This piece closes the foot of a grapple's hydraulic cylinder and passes its thrust to the base eye. Distances run along the cylinder from the eye's axis. The eye is a cross tube of 86 mm diameter and 148 mm length. The barrel, 90 mm bore and 105 mm outside, begins at 51 mm; its 10 mm oil port is centred at 71 mm, and the piston comes back to 77 mm. Oil must reach the whole piston from there. Pressure is 300 bar, with shocks of 350 bar, which make 223 kN; at the end of the stroke that force also tries to pull barrel and cap apart. Both neighbours are of weldable steel. 150 pieces a year, used outdoors.

Both joints are welded, so the cap is turned from S355, like its neighbours weldable without trouble.

A hollow of 43 mm radius in its back sits on the eye and gives the thrust a broad seat. Between the eye and the open oil room, 20 mm of solid steel remain at the thinnest place, beside the nose.

The 20 mm flange matches the barrel's 105 mm and has a 5 mm bevel, half of a V seam. At 350 bar the seam carries 223 kN / (π × 100 × 5 mm²) = 142 MPa.

A spigot of 89.8 mm, 12 mm long, centres the barrel for welding. In front of it the nose narrows to 66 mm. That leaves a 12 mm wide ring of oil opposite the port. The nose ends at 75 mm, 2 mm short of the piston.

The model, in FreeCAD:

```python
"""Barrel cap. Its back is hollowed to sit on the base eye.

z counts from the flat of its back, 31 mm in front of the eye's axis, and rises toward the piston.
"""

import FreeCAD as App
import Part
from FreeCAD import Vector

LEAD_IN = 1
HUB_D = 86
BORE = 90
BARREL_D = 105
CAP_AT, CAP_FLANGE, CAP_SPIGOT, CAP_NOSE, WELD_BEVEL = 31, 20, 12, (66, 12), 5


def half_section(points):
    """Half of a turned piece's section from (diameter, z); a third number chamfers that corner."""
    flat, corners = [Vector(d / 2, 0, z) for d, z, *_ in points], []
    for k, (at, point) in enumerate(zip(flat, points)):
        ways = (flat[k - 1] - at, flat[(k + 1) % len(flat)] - at)
        corners += [at + way.normalize() * point[2] for way in ways] if len(point) > 2 else [at]
    return Part.Face(Part.makePolygon(corners + corners[:1]))


spigot, top = CAP_FLANGE + CAP_SPIGOT, CAP_FLANGE + CAP_SPIGOT + CAP_NOSE[1]
section = half_section([(0, 0), (BARREL_D, 0, 0.5), (BARREL_D, CAP_FLANGE, WELD_BEVEL), (BORE - 0.2, CAP_FLANGE), (BORE - 0.2, spigot, LEAD_IN),
                        (CAP_NOSE[0], spigot), (CAP_NOSE[0], top, LEAD_IN), (0, top)])
part = section.revolve(Vector(0, 0, 0), Vector(0, 0, 1), 360)

eye = Part.makeCylinder(HUB_D / 2, 2 * BARREL_D, Vector(0, 0, -BARREL_D))
eye.rotate(Vector(0, 0, 0), Vector(1, 0, 0), 90)
eye.translate(Vector(0, 0, -CAP_AT))

result = part.cut(eye)
Part.show(result)
```
